- Closes the open top of a metal housing for two cable plugs, and shields its rear against radio noise from 6 Gb/s lanes.
- Datum: x back from the circuit board's front end, y from the housing's midline, z up from the housing's top face. The board's top is at z −7.6; it is 1.57 mm thick.
- Housing top: a shoulder at x 1 in front, rear wall at x 33, sides at y ±19.17 that lean out 1° downward. The sides are plain for x 2 to 6 and 28 to 33.
- On the top: 1.2 mm studs at x 9.5 and 24.3, y ±19.9; lugs of 2.6 × 0.7 mm at x 16.9, y ±19.2.
- Board: 14 grounded 1.0 mm holes at x 33.525, seven for each port, 2.4 mm apart, centred at y −9.25 and 9.65. Four signal pairs for each port run on the board's top between the middle five holes and must not be touched.
- 50,000 a year, indoors, up to 55 °C.

Nickel silver takes solder without plating, so the cover is stamped from bare 0.25 mm strip in a progressive die.

The top sheet lies behind the shoulder and widens round the studs. It has 1.4 mm holes for them and slots for the lugs, with 0.1 mm of play all round. The studs can then be headed over it.

Four side flaps reach 3.3 mm down. They are set so that their tips bear on the leaning walls, which makes contact beside the sheet's edge.

The back flap reaches the board and carries 14 legs, 0.5 mm wide, or two thicknesses, so that the die can cut them cleanly. They pass 0.5 mm beyond the board's back for soldering. Between the middle five legs of each port the flap's edge is raised by 0.5 mm. Each of these pairs thus leaves through an opening of 1.9 × 0.5 mm, with ground on both sides.

The part in FreeCAD (millimetres):

```python
"""Cage cover."""

import FreeCAD as App
import Part
from FreeCAD import Vector
from math import radians, sin, tan

CONTACTS = 13
CONTACT_PITCH = 0.8
REAR_ROW = (11.2, CONTACT_PITCH / 4)
CAGE_W = 38.6
CAGE_H = 7.6
DRAFT = 1
PORT_PITCH = 18.9
PORT_YS = (-PORT_PITCH / 2, PORT_PITCH / 2)
COLLAR_REAR = 1
BOSS_XS = (9.5, 24.3)
BOSS_D = 3.7
STUD_Y = 19.9
STUD_D = 1.2
STUD_PLACES = [(x, side * STUD_Y) for x in BOSS_XS for side in (-1, 1)]
RIB_X, RIB_L, RIB_OUT = 16.9, 4, 20.1
LUG_Y, LUG_L, LUG_W = 19.2, 2.6, 0.7
COVER_T, COVER_R, COVER_PLAY, LOBE_OUT = 0.25, 0.3, 0.1, 21.6
SIDE_FLAP_XS, SIDE_FLAP_L, SIDE_FLAP_DROP = (2.4, 29.1), 3.4, 3
BACK_FLAP_X, LANE_GAP_H = 33.4, 0.5
LEG_W, LEG_L = 0.5, 2.1  # solder legs of the back flap, one on each side of every pair
LEG_YS = [y + REAR_ROW[1] + 3 * k * CONTACT_PITCH for y in PORT_YS for k in range(-3, 4)]


def rounded(corners, origin=Vector(0, 0, 0), x_dir=Vector(1, 0, 0), y_dir=Vector(0, 1, 0)):
    """A face through corners (x, y) or (x, y, radius)."""
    points = [origin + x_dir * corner[0] + y_dir * corner[1] for corner in corners]
    stops = []
    for i, (x, y, *radius) in enumerate(corners):
        point = points[i]
        if not radius:
            stops.append((point,))
            continue
        r = radius[0]
        back = (points[i - 1] - point).normalize()
        ahead = (points[(i + 1) % len(points)] - point).normalize()
        half_angle = back.getAngle(ahead) / 2
        reach = r / tan(half_angle)
        middle = point + (back + ahead).normalize() * (r / sin(half_angle) - r)
        stops.append((point + back * reach, middle, point + ahead * reach))

    edges = []
    for before, stop in zip([stops[-1], *stops], stops):
        edges.append(Part.LineSegment(before[-1], stop[0]).toShape())
        if len(stop) == 3:
            edges.append(Part.Arc(*stop).toShape())
    return Part.Face(Part.Wire(edges))


def both_sides(corners):
    """The corners, and back along their mirror image in the x axis."""
    return corners + [(x, -y, *radius) for x, y, *radius in reversed(corners)]


def slot(x, y, length, width, height):
    """An upright slot cutter, centred on (x, y) and long in x."""
    r, reach = width / 2, (length - width) / 2
    a, b = Vector(x - reach, y - r, 0), Vector(x + reach, y - r, 0)
    c, d = Vector(x + reach, y + r, 0), Vector(x - reach, y + r, 0)
    outline = Part.Wire([
        Part.LineSegment(a, b).toShape(),
        Part.Arc(b, Vector(x + length / 2, y, 0), c).toShape(),
        Part.LineSegment(c, d).toShape(),
        Part.Arc(d, Vector(x - length / 2, y, 0), a).toShape(),
    ])
    return Part.Face(outline).extrude(Vector(0, 0, height))


def bent_leg(root, outward, up, corners, thickness, radius):
    """A square bend that starts at root, on the sheet's inner face, and the leg (along, height) beyond it."""
    axis = outward.cross(up)
    along = axis * (axis.x + axis.y)
    start, end = root + along * corners[0][0], root + along * corners[-1][0]
    rise = up * thickness
    section = Part.Face(Part.makePolygon([start, end, end - rise, start - rise, start]))
    bend = section.revolve(root + up * radius, axis, 90)
    leg = rounded(corners, root + up * radius + outward * (radius + thickness), along, up).extrude(outward * -thickness)
    return bend.fuse(leg)


def cage_side(half, lobe):
    """Corners along one side of the cage or its cover, round two bosses and the rib between them."""
    def bulge(x, length, out, r):
        return [(x - length / 2 - (out - half) / 2, half, 0.5), (x - length / 2 + (out - half) / 4, out, r),
                (x + length / 2 - (out - half) / 4, out, r), (x + length / 2 + (out - half) / 2, half, 0.5)]

    return [*bulge(BOSS_XS[0], BOSS_D, lobe, 1.6), *bulge(RIB_X, RIB_L, RIB_OUT, 0.5), *bulge(BOSS_XS[1], BOSS_D, lobe, 1.6)]


def cover_sheet():
    """The cover's top, and its five flaps: (root, outward, up, corners). The side flaps bear on the drafted walls."""
    half = CAGE_W / 2 - COVER_R - (CAGE_H - COVER_R - SIDE_FLAP_DROP) * tan(radians(DRAFT))
    rear, back_half, board = BACK_FLAP_X - COVER_R, half - 2 * COVER_R, CAGE_H - COVER_R
    front_flap, rear_flap = ([(x, half), (x + SIDE_FLAP_L, half)] for x in SIDE_FLAP_XS)
    top = both_sides([(COLLAR_REAR, half), *front_flap, *cage_side(half, LOBE_OUT), *rear_flap, (rear, back_half)])

    def edge(y):
        """The back flap stands on the board, and arches over each pair of tracks."""
        return board - LANE_GAP_H * any(abs(y - port) < CONTACTS * CONTACT_PITCH / 2 for port in PORT_YS)

    down, tip = Vector(0, 0, -1), board + LEG_L
    legs = [(y + side * LEG_W / 2, drop, 0.2) for y in LEG_YS for side, drop in ((-1, edge(y - 1)), (-1, tip), (1, tip), (1, edge(y + 1)))]
    flaps = [(Vector(rear, 0, 0), Vector(1, 0, 0), down,
              [(-back_half, 0), (-back_half, board, 0.4), *legs, (back_half, board, 0.4), (back_half, 0)])]
    for x in SIDE_FLAP_XS:
        corners = [(x, 0), (x, SIDE_FLAP_DROP, 0.4), (x + SIDE_FLAP_L, SIDE_FLAP_DROP, 0.4), (x + SIDE_FLAP_L, 0)]
        flaps += [(Vector(0, side * half, 0), Vector(0, side, 0), down, corners) for side in (1, -1)]
    return top, flaps


top, flaps = cover_sheet()
cover = rounded(top).extrude(Vector(0, 0, COVER_T))
holes = [Part.makeCylinder(STUD_D / 2 + COVER_PLAY, COVER_T, Vector(x, y, 0)) for x, y in STUD_PLACES]
holes += [slot(RIB_X, y, LUG_L + 2 * COVER_PLAY, LUG_W + 2 * COVER_PLAY, COVER_T) for y in (-LUG_Y, LUG_Y)]
cover = cover.cut(holes)
cover = cover.multiFuse([bent_leg(*flap, COVER_T, COVER_R) for flap in flaps])

result = cover.removeSplitter()
Part.show(result)
```
